On each foot of a toy robot, a black piece fills the step between shin and foot. One design should serve left and right, 200,000 a year in all.

Measured from the middle of the pocket's floor (x across, z up):
- outline that the piece may fill, with the pocket 0.15 mm larger all round: bottom edge at z = -6.5 from x = -12.5 to 12.5; sides leaning in to x = ±12.1 at z = 5.2; top through (±10.8, 6.7) and (0, 6.1); 0.6 mm radius round the floor
- the shin's skin lies about 5 mm out from the floor at the middle, less toward the sides; the foot's top stands some 15 mm out along the bottom edge, and the piece should lead from one to the other
- floor 1.2 mm thick, with a 3 mm hole in the middle and 2.4 mm holes at x = ±6, reached from behind with a 2.6 × 8 thread-forming screw
- 90 N pull, 850 mm drops onto the toe, no visible gate mark

Shin and foot differ by about 10 mm, so the outside is a quarter of a roll. Its radius is about 14.1 mm, about an axis just below the bottom edge. It stands some 14 mm out at the foot and 4.6 mm at the middle of the top, where the shin's skin lies nearly 5 mm out. A radius of 13.5 mm would end there at 2.3 mm, and so leave an open groove about 2.5 mm deep below the shin. The roll is slightly waisted, with rounded ends. Being symmetrical about x = 0, it fits either foot, but can't follow the skin on both sides: at the top's outer end, where the skin falls back almost to the floor, it stands some 4 mm proud.

Black ABS is moulded over a core that leaves 1.1 mm of wall. A solid nose this thick would sink. The central boss is 5.2 mm across and takes the screw; 90 N on about 38 mm² of thread is 2.4 MPa.

Two 1.8 mm pegs reach through the floor, and the gate sits on a peg's tip, out of sight. The rim's 0.4 mm chamfer leads the piece into its pocket, past the floor's radius.

The part in build123d (millimetres):

```python
"""Instep trim."""

import math
from itertools import accumulate
from build123d import *

FRONT = -1
WALL, THIN = 1.2, 1.1  # of the pocket's floor; of this piece
DRAFT_MIN = 0.6
CORNER_R, ROOT_R = WALL / 2, WALL / 4  # inside corners between walls, and at the roots of ribs
SHARP = 30
SCREW_D = 2.6
PILOT_D = 2.2
PILOT_L = 20
BOSS_D = 2 * SCREW_D
INSTEP_W = 25
INSTEP_R = 14.1  # brings the middle of the top out to the shin's skin
INSTEP = [(-INSTEP_W / 2, -6.5), (INSTEP_W / 2, -6.5), (INSTEP_W / 2 - 0.4, 5.2), [(INSTEP_W / 2 - 1.7, 6.7), (0, 6.1), (1.7 - INSTEP_W / 2, 6.7)], (0.4 - INSTEP_W / 2, 5.2)]
TRIM_EDGE = 0.4
TRIM_PEG_X = 6
TRIM_PEG_D = 1.8


def slope(degrees):
    return math.tan(math.radians(degrees))


def outline(runs, place, grow=0.0):
    """A closed wire through corners (u, v) and curves [(u, v), ...], moved outward by grow; place gives a point in space for u, v."""
    runs = [run if isinstance(run, list) else [run] for run in runs]
    flat = [Vector(*p) for run in runs for p in run]
    turn = math.copysign(1, sum(a.cross(b).Z for a, b in zip(flat, flat[1:] + flat[:1])))
    moved = []
    for before, p, after in zip(flat[-1:] + flat, flat, flat[1:] + flat[:1]):
        a, b = ((way.normalized()).cross(Vector(0, 0, turn)) for way in (p - before, after - p))
        q = p + (a + b) * (grow / max(1 + a.dot(b), 0.2))
        moved.append(Vector(place(q.X, q.Y)))
    edges, k = [], 0
    for run in runs:
        points, k = moved[k:k + len(run)], k + len(run)
        if len(points) > 1:
            edges.append(Edge.make_spline(points, parameters=[0, *accumulate(math.dist(a, b) for a, b in zip(run, run[1:]))]))
        edges.append(Edge.make_line(points[-1], moved[k % len(moved)]))
    return Wire(edges)


def prism(runs, y0, y1, draft=1.0, grow=0.0, true_at=None):
    """An outline in x and z drawn from y0 to y1, narrowing by draft on the way; it has its size (plus grow) at y0, or at true_at."""
    lead = abs(true_at - y0) if true_at is not None else 0
    ends = [(y0, grow + lead * slope(draft)), (y1, grow + (lead - abs(y1 - y0)) * slope(draft))]
    return Solid.make_loft([outline(runs, lambda x, z: (x, y, z), more) for y, more in ends], ruled=True)


def block(x0, x1, y0, y1, z0, z1):
    return Solid.make_box(abs(x1 - x0), abs(y1 - y0), abs(z1 - z0), Plane((min(x0, x1), min(y0, y1), min(z0, z1))))


def post(start, end, d, draft=1.0):
    """A round post, d across at start, that narrows by draft toward end (and widens, if draft is negative)."""
    way = Vector(end) - Vector(start)
    plane = Plane(origin=start, x_dir=(0, 0.6, 0.8) if way.X else (-1, 0, 0), z_dir=way)
    return Solid.make_cone(d / 2, d / 2 - way.length * slope(draft), way.length, plane) if draft else Solid.make_cylinder(d / 2, way.length, plane)


def turned(runs, origin=(0, 0, 0), axis=(0, 0, 1), start=(1, 0, 0), angle=360):
    """An outline of (place along the axis, radius) revolved about the axis, from the direction start."""
    origin, axis, start = Vector(origin), Vector(axis), Vector(start)
    return Solid.revolve(Face(outline(runs, lambda s, r: origin + axis * s + start * r)), angle, Axis(origin, axis))


def sharp_edges(solid, hollow, among=lambda middle: True):
    """The inside corners of a solid if hollow, else its outside edges; among picks them by their middles."""
    beside = {}
    for face in solid.faces():
        for edge in face.edges():
            beside.setdefault(edge, []).append(face)
    found = []
    for edge, faces in beside.items():
        if len(faces) == 2 and among(edge @ 0.5):
            a, b = (face.normal_at(edge @ 0.5) for face in faces)
            if a.get_angle(b) > SHARP and (a.cross(b).dot(edge % 0.5) < 0) == hollow:
                found.append(edge)
    return found


def eased(room, radius=CORNER_R):
    """A room or a pocket with its edges rounded, but for those in the planes y = 0 and x = 0."""
    free = lambda edge: all(max(abs((edge @ t).dot(axis)) for t in (0.3, 0.5)) > 0.01 for axis in (Vector(1, 0, 0), Vector(0, 1, 0)))
    return room.solid().fillet(radius, [edge for edge in sharp_edges(room, False) if free(edge)])


def flanks(features, count=1):
    """The largest faces of each of these bosses or ribs."""
    return [face for feature in features for face in feature.faces().sort_by(SortBy.AREA)[-count:]]


def roots(part, faces, among=lambda middle: True):
    """The inside corners along which bosses, ribs or walls with these faces grow from a piece."""
    def on(face, box):
        return lambda p: all(low - 0.1 < c < high + 0.1 for low, c, high in zip(box.min, p, box.max)) and face.distance_to(p) < 0.01 < face.outer_wire().distance_to(p)

    tests = [on(face, face.bounding_box()) for face in faces]
    return sharp_edges(part, True, lambda p: among(p) and any(test(p) for test in tests))


def pilot(mouth, way, deep=PILOT_L):
    """The cored hole of a thread-forming screw."""
    return post(mouth, Vector(mouth) + Vector(way) * deep, PILOT_D, DRAFT_MIN)


def screw_boss(x, z, tip, root):
    """A boss along y from its tip to the wall toward root, cored down to that wall."""
    return post((x, tip, z), (x, root, z), BOSS_D, -DRAFT_MIN) - pilot((x, tip, z), (0, math.copysign(1, root - tip), 0))


def hollowed(outside, room, kept, side, x_from=0.0):
    """A shell open at y = 0: its outside less its room, in which the bosses and ribs are kept; these may stand past that plane."""
    past = lambda more: block(x_from - more, 120 + more, 0, -side * (40 + more), -100 - more, 280 + more)
    return (outside + past(0)) - (room + past(1) - kept)


def trim_shell(outside, hollow):
    """A trim, cored from behind round its screw boss and its two pegs."""
    peg = lambda x: post((x, WALL - 0.2, 0), (x, -18, 0), TRIM_PEG_D, -DRAFT_MIN) + post((x, WALL - 0.2, 0), (x, WALL, 0), TRIM_PEG_D, 45)
    posts = [screw_boss(0, 0, 0, -18), peg(-TRIM_PEG_X), peg(TRIM_PEG_X)]
    with BuildPart() as trim:
        add(hollowed(outside, eased(hollow), posts, FRONT, -40))
        fillet(roots(trim.part, flanks(posts)), ROOT_R)
    return trim.part


def trim_rim(runs):
    return prism(runs, -TRIM_EDGE, 0, 45)


def roll(less):
    """The waisted roll, with rounded ends, that gives the trim its nose."""
    half, r = INSTEP_W / 2 + 0.4 - less, INSTEP_R - less
    nose = [(half, r - 2.2), (half - 0.8, r - 0.5), (half - 2.6, r + 0.3), (half - 6, r + 0.1)]
    return turned([(-half, 0), [*((-x, v) for x, v in nose), (0, r - 0.2), *nose[::-1]], (half, 0)], (0, 0, INSTEP[0][1] - 0.5), (1, 0, 0), (0, 0, -1))

outside, hollow = (prism(INSTEP, -TRIM_EDGE, -16, DRAFT_MIN) + trim_rim(INSTEP)) & roll(0), prism(INSTEP, 1, -16, DRAFT_MIN, -THIN) & roll(THIN)

result = trim_shell(outside, hollow)
```
